We need the carrier for a mower's cutter motor. It moves up and down with the deck, and its underside is part of the waterproof boundary.

Take the motor's mounting face, on its axis, as datum. The motor stands on it: 42 mm across, 62 tall, shaft down in sealed bearings, with a centring boss 22 x 2 and four M3 threads on a 32 mm circle.

Two lifting arms reach in from the front. Their inner faces are 31 mm each side of the axis, and they hold you by 5 x 80 mm pins, 47.2 ahead, 45 and 67 up. From below, a shield is screwed to you at three evenly spaced places on a 25.6 mm radius, one of them straight ahead. Its 3.9 mm thread-forming screws reach 8.8 mm into you. Between the two, at 3.8 mm below datum, lies a rubber rim of radius 29.3 to 31.1 that you must press. The bellows rises round you, to height 22 at the highest cut and to 37 when the deck is 30 mm lower: up to height 37, stay within 39 mm radius.

Jolts put 190 N on each pin. Cutter torque peaks at 0.4 N m. Volume: 150,000 a year, one each.

A cup is the natural form: its floor carries the motor and presses the rubber rim, and its wall stiffens the floor. I mould it in nylon with 30% glass. The wall is about 2.7 mm and the outside 64 mm across at the top, well inside the bellows.

The floor is 3.8 mm thick. Any hole in it could let water up, so I ring the motor's holes with a groove for an O-ring, 37 x 1.5. The screw holes lie inside that ring, and the motor's own face closes it; its sealed bearings keep water from passing up the shaft. The shield's three screws end in blind bosses 8 mm high, which stand 0.8 mm off the motor.

Two lugs, 3.5 to 4 mm thick, run forward from the wall to the pins. They stand at least 0.5 mm inside the arms on each side, so the arms swing freely. At the lowest cut their lower edges pass only about 0.3 mm over the bellows' fold, so the first samples must show that it doesn't rub. The pins are a press fit in 4.96 mm holes. At the upper pin the lugs are 3.6 mm thick, so a jolt of 190 N puts at most 95 / (5 x 3.6) = 5.3 MPa on each hole. The mould needs a slide on each side for these holes.

The model, in build123d:

```python
"""Motor cup.

The origin lies on the motor's axis at ground level: the motor's mounting face is at z = 85, and ahead is -y.
"""

import math
from build123d import *

def tan(degrees):
    return math.tan(math.radians(degrees))


def on_circle(radius, degrees, centre=(0, 0)):
    return centre[0] + radius * math.cos(math.radians(degrees)), centre[1] + radius * math.sin(math.radians(degrees))


WALL = 3
WALL_CORNER = WALL / 2
DRAFT = 1
RIB_DRAFT = 0.6
CASE_PILOT = 3.2
CASE_BOSS = 8
FACE_GROOVE = 1.15  # depth of the groove for an O-ring with a cord of 1.5
SIDE, FRONT = Plane.YZ, Plane.XZ  # sketch planes: (y, z) along +x, and (x, z) along -y
DISC = (-73, -182)
CUT_RANGE = 30
SHIELD_SCREWS = [on_circle(25.6, a) for a in (30, 150, 270)]
CUP_R, CUP_Z, CUP_TOP = 32, 81.2, 135
CUTTER_MOTOR_Z = 85
CUTTER_PCD = 32
ARM_L, ARM_PIVOT_Y, ARM_PIVOT_Z, ARM_X, ARM_PIN = 97, -325, (115, 137), (31, 35), (5, 80)
ARM_PLAY = 0.5  # on each side of an arm
ARM_POSE = math.degrees(math.asin(CUT_RANGE / 2 / ARM_L))
DECK_PIN_Y = ARM_PIVOT_Y + ARM_L * math.cos(math.radians(ARM_POSE))


def rect(x0, x1, y0, y1, r=0):
    return [(x0, y0, r), (x1, y0, r), (x1, y1, r), (x0, y1, r)]


def sketch(corners, z=0.0, grow=0.0, on=Plane.XY):
    """The face inside an outline, grown all round, at height z over a plane."""
    points = [Vector(p[0], p[1], z) for p in corners]
    count, runs = len(points), []
    hand = math.copysign(1, sum(points[k - 1].cross(points[k]).Z for k in range(count)))
    for k, point in enumerate(points):
        into, out = (point - points[k - 1]).normalized(), (points[(k + 1) % count] - point).normalized()
        turn = math.atan2(into.cross(out).Z, into.dot(out))
        outward = Vector(into.Y + out.Y, -into.X - out.X).normalized() * hand
        point = point + outward * (grow / math.cos(turn / 2))
        if len(corners[k]) > 2 and corners[k][2]:
            bulge = math.copysign(1, turn * hand)
            r = max(corners[k][2] + grow * bulge, 0.3)
            reach = r * abs(math.tan(turn / 2))
            runs.append((point - into * reach, point - outward * (bulge * r * (1 / math.cos(turn / 2) - 1)), point + out * reach))
        else:
            runs.append((point,))
    edges = []
    for k, run in enumerate(runs):
        if len(run) > 1:
            edges.append(Edge.make_three_point_arc(*run))
        edges.append(Edge.make_line(run[-1], runs[(k + 1) % count][0]))
    return on * Face(Wire(edges))


def ruled(*faces):
    return Solid.make_loft([face.outer_wire() for face in faces], ruled=True)


def drafted(corners, z0, z1, draft=DRAFT, grow=0.0, on=Plane.XY):
    """The two sketches of a drafted wall: true to the outline at z0, narrower toward z1."""
    return [sketch(corners, z0, grow, on), sketch(corners, z1, grow - abs(z1 - z0) * tan(draft), on)]


def prism(corners, z0, z1, draft=DRAFT, grow=0.0, r=0, on=Plane.XY):
    """A drafted block; r rounds the rim of its z1 end."""
    if draft:
        solid = ruled(*drafted(corners, z0, z1, draft, grow))
    else:
        solid = Solid.extrude(sketch(corners, z0, grow), (0, 0, z1 - z0))
    if r:
        solid = solid.fillet(r, solid.edges().group_by(Axis.Z)[-1 if z1 > z0 else 0])
    return on * solid


def half_section(corners):
    """The (radius, z) sketch of a round body."""
    return sketch(corners, on=FRONT)


def turned(corners, angle=360):
    return Solid.revolve(half_section(corners), angle, Axis.Z)


def peg(at, d, z0, z1, draft=RIB_DRAFT, on=Plane.XY, root=0):
    """A round pin of diameter d at z0, narrower toward z1; root is the radius with which it stands on a face at z0."""
    sunk, flare = z0 - math.copysign(0.5, z1 - z0), d / 2 + root + 0.2
    foot = [(0, sunk), (flare, sunk), (flare, z0)] if root else [(0, z0)]
    return on * (Pos(at[0], at[1]) * turned([*foot, (d / 2, z0, root), (d / 2 - abs(z1 - z0) * tan(draft), z1), (0, z1)]))


def rounded(room, r, opening):
    """A room with this radius on every edge but those of its opening, which faces that way."""
    mouth = room.faces().sort_by(Axis((0, 0, 0), opening))[-1].edges()
    return room.fillet(r, [e for e in room.edges() if e not in mouth])


def cut(solids):
    add(solids, mode=Mode.SUBTRACT)


def bosses(places, *args, **sizes):
    add([peg(at, *args, **sizes) for at in places])


def cored(places, *args, **sizes):
    """Holes that core pins form."""
    cut([peg(at, *args, **sizes) for at in places])


def holes(places, d, z0, z1, on=Plane.XY):
    cut([peg(at, d, z0, z1, 0, on) for at in places])


def seats(places, d, z0, z1, lead_in=0.5):
    """Straight bores that are open at z0, with a chamfer there."""
    step = math.copysign(lead_in, z1 - z0)
    cut([Pos(*at) * turned([(0, z0), (d / 2 + lead_in, z0), (d / 2, z0 + step), (d / 2, z1), (0, z1)]) for at in places])


UP = (0, 0, 1)
ORIGIN = [(0, 0)]


def cutter_screws():
    return [on_circle(CUTTER_PCD / 2, a) for a in (0, 90, 180, 270)]


def deck_pins():
    """y and z of the two pins that carry the deck, y from the motor's axis."""
    return [(DECK_PIN_Y - DISC[1], z + CUT_RANGE / 2) for z in ARM_PIVOT_Z]


(y, low), (_, high) = deck_pins()
lug = [(-8, CUP_TOP - 14), (y - 5, low - 6, 5), (y - 5.6, CUP_TOP), (y - 5.2, high + 5, 4.8), (y + 7, high + 5, 4), (-8, CUP_TOP + 2)]
with BuildPart() as cup:
    revolve(half_section([(0, CUP_Z), (CUP_R - 0.6, CUP_Z, 0.5), (CUP_R, CUP_TOP), (0, CUP_TOP)]), Axis.Z)
    for a in (ARM_X[0] - ARM_PLAY - 4, ARM_PLAY - ARM_X[0]):
        plate = prism(rect(a, a + 4, -70, 0), CUP_TOP, 165, RIB_DRAFT) + prism(rect(a, a + 4, -70, 0), CUP_TOP, 110, RIB_DRAFT)
        add(plate & prism(lug, -40, 40, 0, on=SIDE))
    cut(rounded(peg((0, 0), 2 * (CUP_R - 2.4), 170, CUTTER_MOTOR_Z), WALL_CORNER, UP))
    bosses(SHIELD_SCREWS, CASE_BOSS - 0.4, CUTTER_MOTOR_Z, 93)
    cored(SHIELD_SCREWS, CASE_PILOT, CUP_Z, 91)
    seats(ORIGIN, 22.1, CUTTER_MOTOR_Z, CUP_Z)
    holes(cutter_screws(), 3.4, CUP_Z, CUTTER_MOTOR_Z)
    cut(turned(rect(18.4, 20.4, CUTTER_MOTOR_Z - FACE_GROOVE, CUTTER_MOTOR_Z)))  # groove of an O-ring 37 x 1.5
    holes(deck_pins(), ARM_PIN[0] - 0.04, -40, 40, SIDE)

result = cup.part
```
